- Conductor from a horizontal busbar to the line jaw of a meter socket: 125 A without a break, and a 22 kA fault for a moment.
- Datum: the jaw's screw axis, on the insulator's seat. Y runs up toward the bus, z toward the front.
- Jaw end: an M6 screw clamps the strap between a brass sleeve and a copper jaw, whose foot is 18 x 19 mm. The seat is 26 mm wide. A shoulder of the insulator stands at y = -9.9.
- Bus end: an M6 screw at y = 118, with a 14 mm washer, driven from the front. The bus is aluminium, 30 mm wide, with its face at z = -49.
- The other pole's conductor runs parallel, 73 mm to the side, and the fault pushes the two apart.
- Dry, inside an outdoor cabinet.
- 8,000 a year.

The two ends differ by 49 mm in height, so the strap is a flat bar with one step. It is aluminium 1350, a conductor grade that bends well and costs less than copper for the same current. A die cuts it, a brake folds it, and tin keeps the contact faces from oxidising against copper and aluminium.

- **Section:** 24 x 3 mm. At a 6.6 mm hole 17.4 x 3 = 52 mm² remains, so 125 A gives 2.4 A/mm². The width also fits the 26 mm seat.
- **Fault:** the push is sideways, across the 24 mm width, which is the bar's stiff direction.
- **Jaw end:** it stops 9.5 mm past the hole, 0.4 mm from the shoulder, which keeps it from turning as the screw is tightened.
- **Step:** the upright part stands 20 mm before the bus screw. The flat then starts 7.5 mm clear of the washer, with room for a socket, and 24 mm of it bears on the bus.
- **Bends:** 4 mm inside radius, more than the thickness, so the metal does not crack.

The model, in OpenSCAD:

```openscad
// Short line strap. Here z counts from the inside of the cabinet's back: the insulator's seat, the brief's datum, is at z = 102.

$fn = 96;

METER_Y = 494;
M6_CLEAR = 6.6;
JAW_Y = 38;
JAW_L = 19;
SEAT_H = 102;
BUS_Y = [650, 710];
BUS_H = 53;
STRAP_W = 24;
STRAP_T = 3;
STRAP_R = 4;
STRAP_END = JAW_L / 2;
eps = 0.1;

LINE_RUNS = [for (y = BUS_Y) y - METER_Y - JAW_Y];
DROP = 20;
run = LINE_RUNS[0];
step = LINE_RUNS[0] - DROP;
low = BUS_H;

function unit(v) = v / norm(v);
function heading(v) = atan2(v[1], v[0]);
function left(h) = [-sin(h), cos(h)];

// The arc of a corner, shifted to the left of the line by shift.
function corner_arc(before, corner, after, r, shift) =
    let (
        a = unit(corner - before),
        b = unit(after - corner),
        turn = atan2(a[0] * b[1] - a[1] * b[0], a * b),
        centre = corner + unit(b - a) * 2 * r / norm(a + b),
        n = ceil($fn * abs(turn) / 360)
    )
    [for (i = [0 : n])
        centre + (shift - sign(turn) * r) * left(heading(a) + turn * i / n)];

// A polyline whose corners are arcs of radius r, shifted to its left.
function rounded(points, r, shift) =
    let (last = len(points) - 1)
    concat(
        [points[0] + shift * left(heading(points[1] - points[0]))],
        [for (i = [1 : last - 1])
            each corner_arc(points[i - 1], points[i], points[i + 1], r, shift)],
        [points[last] + shift * left(heading(points[last] - points[last - 1]))]
    );

// Bent sheet through the corners of its centre line, in y and z, extruded along x.
module fold(points, start, end, t, r) {
    upper = rounded(points, r + t / 2, t / 2);
    lower = rounded(points, r + t / 2, -t / 2);
    translate([start, 0, 0])
        rotate([90, 0, 90])
            linear_extrude(height = end - start)
                polygon(concat(upper, [for (i = [len(lower) - 1 : -1 : 0]) lower[i]]));
}

module holes(d, places, start, end) {
    for (p = places)
        translate([p[0], p[1], start])
            cylinder(d = d, h = end - start);
}

// A bar for holes at y = 0 and at y = run, which the caller cuts; bends are corners of its centre line, lowered by t / 2 to the underside of the flats.
module strap(run, bends, width = STRAP_W, t = STRAP_T, r = STRAP_R, end = STRAP_END) {
    way = run > 0 ? end : -end;
    points = concat([[-way, bends[0][1]]], bends, [[run + way, bends[len(bends) - 1][1]]]);
    fold([for (p = points) [p[0], p[1] + t / 2]], -width / 2, width / 2, t, r);
}

difference() {
    strap(run, [[step, SEAT_H], [step, low]]);
    holes(M6_CLEAR, [[0, 0], [0, run]], low - eps, SEAT_H + STRAP_T + eps);
}
```
